- Blows air over the fins of a closed motor that loses about 170 W. The motor may run either way, at up to 1,500 rpm.
- Datum: the shaft shoulder that the fan sits against; plus is away from the motor.
- Shaft: 14 mm with a flat 5.5 off the axis. A circlip sits at 20.
- Motor's end: a hub 38 across ends at -3.
- Cowl: 66.7 inside radius up to 30, then closing in to a flat grille at 45.2. Air enters through the grille and must leave past the fan's rim, toward the motor.
- Ambient up to 40 °C, with dust and splashes.
- Yearly need: 30,000.

Because the motor may turn either way, the nine blades are straight and radial; curved ones would favour one direction. They throw the air outward, and the cowl turns it back over the fins.

The fan is 114 mm across, which leaves 9.7 mm to the cowl for the air to pass. A 2 mm backplate on the motor's side stops it drawing air from there. The blades are 32 high, 13 mm short of the grille, and are cut away toward the hub so that air can enter the middle.

It is one polypropylene moulding, light and safe from rust. The hub is 20 long to fill the space up to the circlip. Its D-shaped bore is driven by the shaft's flat. Only the middle 6 mm of the bore is straight, and 0.08 tight; both ends are drafted, so it starts easily and the mould's cores come out.

The model, in build123d:

```python
"""Fan."""

from build123d import *

DRAFT = 1.5  # pad's default, in degrees; the blades take 0.7 instead
FAN_HUB_L = 20
FAN_HUB_R = 9
FAN_R = 57
FAN_T = 2
FAN_BLADES = 9
FAN_H = 32
FAN_SEAT_D, FAN_FLAT, FAN_TIGHT, FAN_LAND = 14, 5.5, 0.08, 6


def pad(long, wide, high, r=0.8, lean=DRAFT):
    """A drafted block with its top, of the given size, on z = 0."""
    with BuildPart() as block:
        with BuildSketch():
            RectangleRounded(long, wide, r)
        extrude(amount=-high)
        draft(block.faces().filter_by(Plane.XY, reverse=True), Plane.XY, lean)
    return block.part


def turned(*points, rounds=()):
    """A body of revolution about z from (r, z) corners; rounds are (radius, numbers of corners)."""
    with BuildPart() as body:
        with BuildSketch(Plane.XZ) as section:
            Polygon(*points, align=None)
            for radius, corners in rounds:
                fillet([section.vertices().sort_by_distance((*points[k], 0))[0] for k in corners], radius)
        revolve(axis=Axis.Z)
    return body.part


with BuildPart() as fan:
    with Locations((0, 0, FAN_H)), PolarLocations((FAN_HUB_R - 1 + FAN_R - 1) / 2, FAN_BLADES):  # straight blades blow both ways round
        add(pad(FAN_R - FAN_HUB_R - 0.6, 1.2, FAN_H - 1, r=0.4, lean=0.7))
    add(turned((0, 0), (FAN_R, 0), (FAN_R, FAN_H - 5), (FAN_R - 5, FAN_H), (34, FAN_H), (FAN_HUB_R + 4, FAN_HUB_L - 4), (0, FAN_HUB_L - 4)), mode=Mode.INTERSECT)
    add(turned((0, 0), (FAN_R, 0), (FAN_R - 0.05, FAN_T), (FAN_HUB_R + 0.3, FAN_T), (FAN_HUB_R, FAN_HUB_L), (0, FAN_HUB_L), rounds=[(1, (3,))]))
    with BuildPart(mode=Mode.SUBTRACT):  # D bore, drafted from both ends to a straight land that grips
        lead_in = (FAN_HUB_L - FAN_LAND) / 2
        with BuildSketch(Plane.XY.offset(lead_in)) as bore:
            Circle((FAN_SEAT_D - FAN_TIGHT) / 2)
            split(bisect_by=Plane.XZ.offset(FAN_TIGHT / 2 - FAN_FLAT))
        extrude(amount=FAN_LAND / 2)
        extrude(bore.sketch, amount=-lead_in, taper=-0.55)
        mirror(about=Plane.XY.offset(FAN_HUB_L / 2))

result = fan.part
```
